This shaft takes a servo motor's torque into a gearhead: 1 N m running, 2 N m at starts, 3,000 r/min. Measure from the motor's mounting face, z = 0, into the gearhead.

- Motor shaft: 14 mm, plain, up to 31 mm long. It must be gripped without play and come out again.
- Clamp collar: 17 mm bore, at z = 4 to 14.
- Two 20 × 32 × 7 mm ball bearings, at z = 20 to 27 and 30 to 37, with a 3 mm spacer between. A spring presses on the first one's outer ring, toward +z, with 155 N.
- Lip seal for 20 mm, at z = 39.7 to 44.7.
- Wave generator hub: 12 mm bore, 4 mm keyway, at z = 46.5 to 68, with a washer and an M5 screw at its far end.

The bearings go on from the hub's end. Between them and the collar the surrounding bore is 29 mm, and the spring's is 25 mm. 3,000 a year.

The motor end is a 14 mm bore from z = 4 to 31. Two crossed slits, 1 mm wide, split it into four tongues, which the collar presses on the shaft. They bend in a neck of 1.2 mm wall. A 19 mm rib at z = 14 stops the collar.

Both bearings sit on a 20.01 mm seat between a 23 mm shoulder at z = 20 and a circlip in a groove at z = 37. The seal's track is 19.96 mm, so the bearings pass it without scoring it.

The hub's journal is 11.98 mm with a seat for a 4 × 14 mm key. It ends at z = 67.7, 0.3 mm inside the hub, so the washer clamps the hub and not the shaft. The M5 thread is 10 mm deep and leaves 1 mm of steel under the key.

The shaft is turned from 42CrMo4, which gives the tongues their spring, then milled. The seal's track is hardened and ground together with seats and journal, so that they run true.

The model, in CadQuery:

```python
"""Input shaft. z runs from the gearhead's output face toward the motor, whose mounting face is at z = 92: a place in the brief is 92 less the z here."""

import math
import cadquery as cq

EDGE = 0.3  # edge break and lead-in
SLIP = 0.02  # play of a pilot in its bore; it comes off the pilot
PITCH = 0.8  # ISO coarse thread
DRILL_POINT = 140
END_PLAY = 0.1

INSET = 1  # of the wave bearing behind the gear's face
HUB_BORE = 12
HUB_LENGTH = 21.5
HUB_PROUD = 5.5  # from the hub's end to the cam's face
CLIP_GROOVE, CLIP_T = 19, 1.2  # DIN 471: groove diameter, thickness
KEY_WIDTH = 4  # DIN 6885

UNIT_BACK = 41
ADAPTER_BACK = 92
MOTOR_SHAFT = 14
MOTOR_SHAFT_LENGTH = 31
INPUT_BEARING = (20, 32, 7)  # 6804, shielded and greased for life
INPUT_BEARING_Z = (55, 65)
BEARING_SEAT, SEAL_TRACK = INPUT_BEARING[0] + 0.01, INPUT_BEARING[0] - 0.04  # the bearings pass the track without scoring it
INNER_SHOULDER_D = 23
BEARINGS_BACK = INPUT_BEARING_Z[1] + INPUT_BEARING[2]
HUB_END = UNIT_BACK - INSET + HUB_PROUD
SHAFT_END = HUB_END - HUB_LENGTH + 0.3
CLAMP_D, CLAMP_Z, SHAFT_BACK, SLIT = 17, 83, 88, 1
COLLAR_WIDTH = 10
CLAMP_START, BORE_FLOOR = CLAMP_Z - COLLAR_WIDTH / 2, ADAPTER_BACK - MOTOR_SHAFT_LENGTH
TONGUE_D, TONGUE_Z, RIB_D, RIB_Z, SLIT_ANGLES = 16.4, BEARINGS_BACK + 1, 19, CLAMP_START - 1.2, (0, 90)
SLIT_Z = TONGUE_Z + 0.5
KEY_LENGTH, KEY_SEAT = 14, 2.5  # DIN 6885 A
KEY_Z = (SHAFT_END + HUB_END) / 2
END_SCREW = 5
END_SCREW_LENGTH = 10


def turned(corners, z=0):
    """A turned piece, from the corners of its half section: radius, height above z."""
    return cq.Workplane("XZ", origin=(0, 0, z)).polyline(corners).close().revolve(360, (0, 0), (0, 1))


def shaft_profile():
    journal, clamp = (HUB_BORE - SLIP) / 2, (CLAMP_D - SLIP) / 2
    track, seat, groove = SEAL_TRACK / 2, BEARING_SEAT / 2, CLIP_GROOVE / 2
    shoulder, tongue, rib, bore = INNER_SHOULDER_D / 2, TONGUE_D / 2, RIB_D / 2, MOTOR_SHAFT / 2
    clip_front, clip_back = INPUT_BEARING_Z[0] - CLIP_T - END_PLAY, INPUT_BEARING_Z[0]
    return [
        (0, SHAFT_END),
        (journal - EDGE, SHAFT_END),
        (journal, SHAFT_END + EDGE),
        (journal, HUB_END),
        (track - 0.8, HUB_END),
        (track, HUB_END + 0.8),
        (track, clip_front),
        (groove, clip_front),
        (groove, clip_back),
        (seat, clip_back),
        (seat, BEARINGS_BACK),
        (shoulder - 0.2, BEARINGS_BACK),
        (shoulder, BEARINGS_BACK + 0.2),
        (shoulder, TONGUE_Z),
        (tongue, TONGUE_Z),
        (tongue, RIB_Z),
        (rib, RIB_Z),
        (rib, CLAMP_START - 0.2),
        (rib - 0.2, CLAMP_START),
        (clamp, CLAMP_START),
        (clamp, SHAFT_BACK - EDGE),
        (clamp - EDGE, SHAFT_BACK),
        (bore + EDGE, SHAFT_BACK),
        (bore, SHAFT_BACK - EDGE),
        (bore, BORE_FLOOR),
        (0, BORE_FLOOR),
    ]


def end_thread():
    """The end screw's hole; the thread is drawn at its major diameter."""
    major, core = END_SCREW / 2, (END_SCREW - PITCH) / 2
    drilled = END_SCREW_LENGTH + 1.6 * PITCH  # a blind tap needs room under its tip
    point_length = core / math.tan(math.radians(DRILL_POINT / 2))
    return turned(
        [
            (0, 0),
            (major + EDGE, 0),
            (major, EDGE),
            (major, END_SCREW_LENGTH),
            (core, END_SCREW_LENGTH),
            (core, drilled),
            (0, drilled + point_length),
        ],
        SHAFT_END,
    )


keyway = (
    cq.Workplane("YZ", origin=(HUB_BORE / 2 - KEY_SEAT, 0, KEY_Z))
    .slot2D(KEY_LENGTH, KEY_WIDTH, 90)
    .extrude(KEY_SEAT)
)

part = turned(shaft_profile()).cut(end_thread()).cut(keyway)

slit = cq.Workplane("XY", origin=(0, 0, SLIT_Z)).box(
    RIB_D + 1, SLIT, SHAFT_BACK - SLIT_Z, centered=(True, True, False)
)
for angle in SLIT_ANGLES:
    part = part.cut(slit.rotate((0, 0, 0), (0, 0, 1), angle))

result = part
```
